Operators start, stop and charge an outdoor vehicle from a panel on its lid. This part carries the controls. Positions (x, y) are in mm from its centre.

- Lid opening below: 116 × 86 mm, 22 mm corner radii. Four M5 threads on 121 × 79 mm.
- Seal between plate and lid: 1.5 mm foam, squeezed to 1 mm by a washer at each M5 screw.
- Start button (−42, 23) and key switch (−42, −26): 19 mm threads.
- Stop button (−9, −26): 16 mm thread.
- Charging socket (−8, 25): 22 mm body, four M3 screws on a 26 mm square.
- Battery meter (32, 0): 27 × 54 mm body; its snap barbs catch 2.0 mm below its bezel.
- An aerial socket stands at (105, −2).
- The stop button may be struck with 100 N.
- Rain and sun; 200 a year.

The meter's barbs limit the thickness to 2.0 mm, yet the plate must stay flat on its seal when someone strikes the stop button. Steel is about three times as stiff as aluminium at the same thickness, so I take 1.9 mm DC01. It is laser cut, deburred and powder coated. Two coats of 0.08 mm would make it 2.06 mm thick, so the underside must stay bare at the barbs. That makes 1.98 mm with the top coat, but the sheet itself may run about 0.1 mm thick. Measure each coated plate at the barbs, and file the underside there wherever it is over 1.98 mm, or the meter won't snap in.

The plate is 142 × 98 mm with 10 mm corners. It overlaps the lid's opening by 13 mm at the ends and 6 mm along the sides, and the four 5.5 mm screw holes fall outside the opening's rounded corners.

Cut-outs for the controls are 0.3 mm over the bodies: 19.3, 16.3 and 22.3 mm, and 27.3 × 54.3 mm for the meter. That leaves some play for the coating. The narrowest bridge is 5.5 mm, between the socket's hole and its screws, where the socket's own flange backs it up.

The part in build123d (millimetres):

```python
"""Control plate."""

from build123d import *

SHEET = 1.9
CLEAR = {3: 3.4, 3.5: 3.9, 4: 4.5, 5: 5.5, 6: 6.6, 8: 9}  # clearance holes, ISO 273 medium
PANEL_SIZE = (142, 98)
PANEL_R = 10
PANEL_SCREWS = (121, 79)
START_AT, KEY_AT, STOP_AT, CHARGE_AT, METER_AT = (-42, 23), (-42, -26), (-9, -26), (-8, 25), (32, 0)
SWITCH_THREAD = 19
STOP_THREAD = 16
CHARGE_BODY_D = 22
CHARGE_SCREW_SQ = 26
METER_BODY = (27, 54, 18)
PANEL_PLAY = 0.3


def about(middle, points):
    return [(middle[0] + x, middle[1] + y) for x, y in points]


def grid(across, along):
    return [(sx * across / 2, sy * along / 2) for sx in (-1, 1) for sy in (-1, 1)]


with BuildPart() as plate:
    with BuildSketch():
        RectangleRounded(*PANEL_SIZE, PANEL_R)
        for points, d in ((grid(*PANEL_SCREWS), CLEAR[5]), (about(CHARGE_AT, grid(CHARGE_SCREW_SQ, CHARGE_SCREW_SQ)), CLEAR[3]),
                          ([START_AT, KEY_AT], SWITCH_THREAD + PANEL_PLAY), ([STOP_AT], STOP_THREAD + PANEL_PLAY), ([CHARGE_AT], CHARGE_BODY_D + PANEL_PLAY)):
            with Locations(*points):
                Circle(d / 2, mode=Mode.SUBTRACT)
        with Locations(METER_AT):
            Rectangle(METER_BODY[0] + PANEL_PLAY, METER_BODY[1] + PANEL_PLAY, mode=Mode.SUBTRACT)
    extrude(amount=SHEET)

result = plate.part
```
